- Flat open screen that holds a soft glass-fibre pack in a wedge-shaped oil mist filter. One lies on each side of the pack, and one design serves both places.
- Datum: the middle of the filter face.
- Room: 377 mm along the filter and 452 mm up the slope.
- Frame parts already block the air over the outer 20 mm at each side, the top 21 mm and the bottom 48 mm.
- The inner screen rests on five upright ribs and is joined to them. Three have flats 6.8 mm wide, at 0 and ±88 mm; the outer two bear from 181 to 188 mm either side of the middle.
- Load: up to 1,800 Pa presses the pack onto the inner screen, across free spans of 81 to 91 mm.
- Air must pass with little loss and oil must run off; it is always oily.
- 3,600 a year.

Wanted: a screen that is mostly holes, yet has solid metal wherever a rib is welded. I punch 0.6 mm galvanised DX51D on a turret punch, with one diamond tool and 233 hits a sheet.

The diamonds are 40 × 23 mm, in two staggered sets at 44 × 26 mm pitch. The field is 2 × 460 / (44 × 26) = 80% open. The strands between them are 2.3 mm wide, nearly four thicknesses, so they survive punching.

The 44 mm pitch is half the rib spacing. Each middle rib therefore meets an upright row of nodes, 4 mm wide between diamond tips. With a 50 mm pitch the ribs at ±88 mm would miss the nodes.

The sheet is 375 × 449 mm, which drops into the frame with 2 to 3 mm to spare. Its plain border is 13.5 mm at the sides and 18 mm at top and foot. That lies where the frame blocks the air anyway, and it gives the outer ribs metal to weld to. Sag between ribs is still to be tested.

CAD program (build123d, mm):

```python
"""Filter mesh."""

from build123d import *

THIN = 0.6
MESH, DIAMOND, DIAMOND_PITCH, DIAMOND_COUNT = (375, 449), (40, 23), (44, 26), (8, 16)
CUT = Mode.SUBTRACT


def diamond():
    a, b = DIAMOND
    return [(a / 2, 0), (0, b / 2), (-a / 2, 0), (0, -b / 2)]


columns, rows = DIAMOND_COUNT
with BuildPart() as p:
    with BuildSketch():
        Rectangle(*MESH)
        for less in (0, 1):
            with GridLocations(*DIAMOND_PITCH, columns - less, rows - less):
                Polygon(*diamond(), align=None, mode=CUT)
    extrude(amount=THIN)

result = p.part
```
